M5 screws hold two plastic guides to a 40 mm square aluminium tube with 2 mm walls. Tightening them would pull the tube's walls together, so each screw needs a support inside.

- The screw passes through a 5.5 mm hole in the far wall, with its head outside.
- The near wall has an 8.3 mm hole, through which the support is put in from outside.
- The guide lies flat on the near wall and covers that hole.
- The screw is tightened to 2 kN.
- Water and spray can get into the tube.
- Each drone has four of these joints, so 12,000 supports are needed a year.

A plain sleeve round the screw does the job. It is sawn from 304 tube, which withstands the wet, and tumbled to take off the burrs.

Its length is 38 mm: the tube's 40 mm less the far wall. One end stands on the inside of that wall, round the 5.5 mm hole, and the other is flush with the near face, where the guide bears on it. The clamping force then runs through the sleeve instead of bending the walls.

An 8 mm outside slips through the 8.3 mm hole but cannot pass the far one. With a 0.9 mm wall the section is 20 mm², so 2 kN gives 100 MPa. The 6.2 mm bore leaves the screw 1.2 mm of play, enough to find the far hole.

The model, in CadQuery:

```python
"""Rear bar sleeve."""

import cadquery as cq

CRUSH_D = 8
CRUSH_WALL = 0.9
BAR = 40
BAR_WALL = 2

length = BAR - BAR_WALL

sleeve = (
    cq.Workplane("XY")
    .circle(CRUSH_D / 2)
    .circle(CRUSH_D / 2 - CRUSH_WALL)
    .extrude(-length)
)

result = sleeve
```
